1. Job: this piece is the driven half of an overload clutch in a toy gearbox, and also the pinion of the next gear stage. All distances are from the face of the shaft's end bearing.
2. It is fixed on a 2 mm knurled steel shaft and runs against that bearing.
3. Driving half: a free wheel, pressed toward the bearing by a spring. Its six V teeth stand on a face 6.0 mm from the bearing, between radii of 2.0 and 4.1 mm, with 45° flanks, 0.55 mm high. A rim of 8.2 mm inside radius surrounds them.
4. Driven wheel: 42 teeth, module 0.5, 20°, shift -0.3, centres 13.5 mm, lying 0.6 to 3.6 mm from the bearing. Reduction 3.5 to 1.
5. The clutch starts to lift at 20 mN m, must do so repeatably, and lets go by 32 mN m.
6. The toys use 600,000 a year.

Clutch face and gear are moulded as one piece in PA6, so no joint has to pass the torque between them.

The clutch face is a flange 9 mm across and 1.9 mm thick. Its six notches copy the 45° flanks of the V teeth. They start at 1.7 mm radius, 0.3 inside the teeth, and run out through the rim. No end wall therefore touches the teeth and disturbs the slipping torque.

The gear has 12 teeth with +0.3 shift, which avoids undercut and suits the wheel's -0.3. At 32 mN m each tooth sees 32/3 = 10.7 N. The toothed part is 4 mm long, and the flange ends 0.5 mm short of the driven wheel, which overlaps it sideways.

The mould parts at the top of the flange, whose rim takes the gate, so both running faces stay clean. A 1.95 mm bore presses on the shaft.

CAD program (build123d, mm):

```python
"""Clutch pinion. Its notches pass the teeth's inner ends and run out through the rim, so that no end wall touches the teeth.
z = 0 is the clutch face, 6.0 mm from the bearing; +Z points toward the bearing."""

import math
from build123d import *

PRESS = 0.05
END_PLAY = 0.3
LEAD_IN = 0.3
MODULE = 0.5
PINION = 12
SHIFT = 0.3
BACKLASH = 0.1
THIN_SHAFT = 2
DETENTS, DETENT_HIGH, DETENT_R = 6, 0.7, 4.5
TOOTH_ENDS = (2, DETENT_R - 0.4)  # radii of the clutch's V teeth
NOTCH_ENDS = (TOOTH_ENDS[0] - END_PLAY, DETENT_R + END_PLAY)
STAGE_1, STAGE_2, WEB = 11.2, 15, 1.4
THRUST = 18.5


def polar(centre, length, angle):
    return (centre[0] + length * math.cos(math.radians(angle)), centre[1] + length * math.sin(math.radians(angle)))


def turned(profile, at=(0, 0)):
    """A profile of (radius, z) revolved about an upright axis."""
    return Solid.revolve(Face(Wire.make_polygon([(r, 0, z) for r, z in profile])), 360, Axis.Z).moved(Pos(*at))


def rod(d, z0, z1, at=(0, 0)):
    return turned([(0, z0), (d / 2, z0), (d / 2, z1), (0, z1)], at)


def bore(d, mouth, end, at=(0, 0), lead=LEAD_IN):
    """A hole with a lead-in at its mouth."""
    way = math.copysign(lead, end - mouth)
    return turned([(0, mouth), (d / 2 + lead, mouth), (d / 2, mouth + way), (d / 2, end), (0, end)], at)


def flank_angle(teeth, module, shift, radius):
    """Half the angle that an involute tooth of 20 degrees spans at that radius."""
    pitch, pressure = teeth * module / 2, math.radians(20)
    here = math.acos(min(pitch * math.cos(pressure) / radius, 1))
    half = module * (math.pi / 4 + shift * math.tan(pressure)) - BACKLASH / 4
    return math.degrees(half / pitch + math.tan(pressure) - pressure - math.tan(here) + here)


def flank_points(teeth, module, shift):
    """Root, start of the involute, its middle and the tip, as (radius, half angle)."""
    pitch = teeth * module / 2
    root, tip = pitch - module * (1.25 - shift), pitch + module * (1 + shift)
    start = max(pitch * math.cos(math.radians(20)), root + 0.1)
    return [(r, flank_angle(teeth, module, shift, r)) for r in (root, start, (start * 3 + tip * 2) / 5, tip)]


def gear_sketch(teeth, shift):
    """A spur gear with a tooth on +X."""
    flank, edges = flank_points(teeth, MODULE, shift), []
    for k in range(teeth):
        up, down = ([polar((0, 0), r, 360 * k / teeth + way * a) for r, a in flank] for way in (-1, 1))
        following = polar((0, 0), flank[0][0], 360 * (k + 1) / teeth - flank[0][1])
        edges += [Edge.make_line(*up[:2]), Edge.make_three_point_arc(*up[1:]), Edge.make_line(up[3], down[3]),
                  Edge.make_three_point_arc(*down[:0:-1]), Edge.make_line(down[1], down[0]), Edge.make_line(down[0], following)]
    return Face(Wire(edges))


def detent_teeth(base, inner, outer):
    """The V teeth of an overload clutch, or their notches, with flanks of 45 degrees."""
    profile = Face(Wire.make_polygon([(inner, -DETENT_HIGH - 0.2, base - 0.2), (inner, DETENT_HIGH + 0.2, base - 0.2), (inner, 0.15, base + DETENT_HIGH - 0.15), (inner, -0.15, base + DETENT_HIGH - 0.15)]))
    return [Solid.extrude(profile, (outer - inner, 0, 0)).moved(Rot(0, 0, 360 * k / DETENTS)) for k in range(DETENTS)]


CLUTCH_FLANGE = STAGE_2 - 0.5 - STAGE_1 - WEB

with BuildPart() as pinion:
    add(rod(2 * DETENT_R, 0, CLUTCH_FLANGE))
    extrude(gear_sketch(PINION, SHIFT).moved(Pos(0, 0, CLUTCH_FLANGE)), THRUST - STAGE_2 + 0.5, dir=(0, 0, 1))
    add(detent_teeth(0, *NOTCH_ENDS), mode=Mode.SUBTRACT)
    add(bore(THIN_SHAFT - PRESS, 0, THRUST - STAGE_1 - WEB), mode=Mode.SUBTRACT)

result = pinion.part
```
